A flat screen of up to 9 kg is screwed to this part, which turns all round on the head of a monitor arm. Its centre runs on an 8 mm steel spindle and is pressed by 1 kN against a plastic friction disc, 23 mm across, behind it. In front, two 20 mm disc springs and the spindle's 15 mm head stand 4.7 mm high and must not touch the screen. The screen has four M4 threads in a 75 or a 100 mm square about the same centre, and its back is flat there; the screws have 8 mm heads. One person should be able to mount it, with both hands on the screen. The centre of mass is 30 mm in front of the screen's back. Offices, 200,000 a year.

The springs and spindle head need 4.7 mm in front of the centre, while the screen wants a flat seat further out. A pressed dish gives both. I take 2.28 mm S355, blank it, form it 5 mm deep, then trim and pierce it so that the holes stay true, and paint it. The flat centre ends at a 33 mm radius and the rim starts at 42 mm, inside the 53 mm radius of the nearer screw holes.

The outline is a 115 mm square, which holds both patterns. The lower holes are plain, 4.5 mm. The upper 75 mm holes are keyholes with a 9 mm entry for the screw heads, and the upper 100 mm ones are slots open at the top edge. So the user starts two screws, hangs the screen on them and then has a free hand.

The screen's moment is 88 × 37 = 3.3 N m, about 60 MPa beside the friction disc even if one side took it all.

The part in CadQuery (millimetres):

```python
"""Screen plate. z points to the screen, y up."""

from math import atan2, tan
import cadquery as cq

PLATE_W = 115
PLATE_T = 2.28
DISH_D = 84
DISH_DEEP = 5
VESA = (75, 100)
RIVET_D = 8


def dish(inner, outer, rim, deep, t, r):
    """A pressed dish, flat inside inner on z = 0, whose rim lies deep higher from outer on."""
    shift = t * tan(atan2(deep, outer - inner) / 2)
    profile = cq.Sketch().polygon(
        [
            (0, 0),
            (inner, 0),
            (outer, deep),
            (rim, deep),
            (rim, deep + t),
            (outer - shift, deep + t),
            (inner - shift, t),
            (0, t),
            (0, 0),
        ]
    )
    for x, z, radius in (
        (inner, 0, r + t),
        (outer, deep, r),
        (outer - shift, deep + t, r + t),
        (inner - shift, t, r),
    ):
        corner = cq.selectors.NearestToPointSelector((x, z, 0))
        profile = profile.reset().vertices(corner).fillet(radius)
    return cq.Workplane("XZ").placeSketch(profile.reset()).revolve(360, (0, 0, 0), (0, 1, 0))


def plate_form(rim=PLATE_W):
    return dish(DISH_D / 2 - 9, DISH_D / 2, rim, DISH_DEEP, PLATE_T, 5)


def plate_outline():
    return (
        cq.Workplane("XY")
        .box(PLATE_W, PLATE_W, 20)
        .edges("|Z and <Y")
        .fillet(5)
        .edges("|Z and >Y")
        .fillet(4)
    )


def plate_holes():
    """VESA 75 and 100: the top holes are keyholes and open slots, so that the screen can be hung on."""
    small, large = (v / 2 for v in VESA)
    return (
        cq.Workplane("XY", origin=(0, 0, -10))
        .circle((RIVET_D + 0.2) / 2)
        .pushPoints([(side * v, -v) for side in (1, -1) for v in (small, large)])
        .circle(2.25)
        .pushPoints([(side * small, small + 3.5) for side in (1, -1)])
        .slot2D(7 + 4.5, 4.5, 90)
        .pushPoints([(side * large, large + 5) for side in (1, -1)])
        .slot2D(10 + 4.5, 4.5, 90)
        .extrude(20)
        .pushPoints([(side * small, small + 8) for side in (1, -1)])
        .circle(4.5)
        .extrude(20)
    )


plate = plate_form().intersect(plate_outline()).cut(plate_holes())

result = plate
```
